- Lower half of the round housing for a quadcopter's satellite receiver and compass, on top of the canopy.
- Datum: the canopy's flat top, about 47 mm across, at the housing's axis.
- Fixing: an M3 stud rises 4.8 mm through the canopy at the axis. It needs a bought insert, 4 mm across and 4 mm long.
- Lead: passes a 12 mm hole in the canopy, 13 mm ahead of the axis.
- Receiver: a disc 42 mm across, with parts that hang 2.2 mm below it.
- Cover: 53 mm outside and 50 mm inside, with a pointer 5 mm proud at the front. It meets this half 3.5 mm above the canopy.
- The compass must keep pointing forward, and no metal but the stud and its insert may lie near it.
- Outdoors, dry; 2,000 a year.

Keeping metal away from the compass calls for plastic. ABS moulds well in thin walls and glues readily to a cover.

One stud alone would let the housing turn. A collar round the lead's opening therefore reaches 2 mm down into the canopy's hole. At 11.7 mm in a 12 mm hole, 13 mm from the axis, it holds the heading to about 1.5°, and it also guards the lead from the sheet's edge.

In the middle a boss 8 mm across and 5 mm high takes the insert and carries the receiver. Its hanging parts clear the 1.5 mm floor by 5 − 2.2 − 1.5 = 1.3 mm. The insert is melted into a hole 3.7 mm across, 0.3 mm less than its own size. In a 4 mm hole nothing would grip the insert, and it would turn with the stud.

The flank spreads from 48 mm on the canopy to 53 mm at the cover. A lip 1.8 mm high and 49.7 mm across centres the cover for gluing, and the pointer continues down to the canopy.

CAD program (CadQuery, mm):

```python
"""Puck base."""

import math
import cadquery as cq


def tan(degrees):
    return math.tan(math.radians(degrees))


DRAFT = 1
PUCK_SEAT_R = 24
PUCK_D = 53
PUCK_SEAM = 3.5
PUCK_WALL = 1.5
PUCK_TAB = 5
PUCK_LEAD_Y, PUCK_LEAD_D, PUCK_BOSS_H = -13, 12, 5


def turned(points):
    """A round piece from its closed half section, in (r, z)."""
    return cq.Workplane("XZ").polyline(points).close().revolve(360, (0, 0, 0), (0, 1, 0))


def post(x, y, d, z0, z1, draft=DRAFT):
    """A round post, d across at z0, that narrows toward z1."""
    height = abs(z1 - z0)
    start, direction = cq.Vector(x, y, z0), cq.Vector(0, 0, z1 - z0)
    if not draft:
        return cq.Solid.makeCylinder(d / 2, height, start, direction)
    return cq.Solid.makeCone(d / 2, d / 2 - height * tan(draft), height, start, direction)


PUCK_R = PUCK_D / 2
PUCK_LIP_R = PUCK_R - PUCK_WALL - 0.15
PUCK_POINTER = ((-6, 2 - PUCK_R), (-0.9, -PUCK_R - PUCK_TAB), (0.9, -PUCK_R - PUCK_TAB), (6, 2 - PUCK_R))


def puck_base_room():
    """The dish, the lead's way and the insert's hole, which open upward."""
    return (
        turned([
            (4, PUCK_WALL),
            (PUCK_SEAT_R - 0.4, PUCK_WALL),
            (PUCK_LIP_R - 1.2, PUCK_SEAM - 0.5),
            (PUCK_LIP_R - 1.1, 10),
            (0, 10),
            (0, PUCK_BOSS_H),
            (3.9, PUCK_BOSS_H),
        ])
        .union(post(0, 0, 3.7, PUCK_BOSS_H + 1, PUCK_BOSS_H - 4, 0))  # the insert, 4 across, is melted in
        .union(post(0, 0, 3.1, PUCK_BOSS_H, -1, 0))
        .union(post(0, PUCK_LEAD_Y, PUCK_LEAD_D - 2.4, 3, -3))
    )


base = turned([
    (0, 0),
    (PUCK_SEAT_R, 0),
    (PUCK_R - 0.04, PUCK_SEAM - 1.5),
    (PUCK_R, PUCK_SEAM),
    (PUCK_LIP_R, PUCK_SEAM),
    (PUCK_LIP_R, PUCK_SEAM + 1.8),
    (0, PUCK_SEAM + 1.8),
])
pointer = (
    cq.Workplane("XY", origin=(0, 0, PUCK_SEAM))
    .polyline([*PUCK_POINTER, (4, 7 - PUCK_R), (-4, 7 - PUCK_R)])  # the pointer runs down to the canopy
    .close()
    .extrude(-PUCK_SEAM, taper=8)
)

result = (
    base.union(pointer)
    .union(post(0, PUCK_LEAD_Y, PUCK_LEAD_D - 0.3, 0.5, -2))  # guards the lead and points the compass forward
    .cut(puck_base_room())
)
```
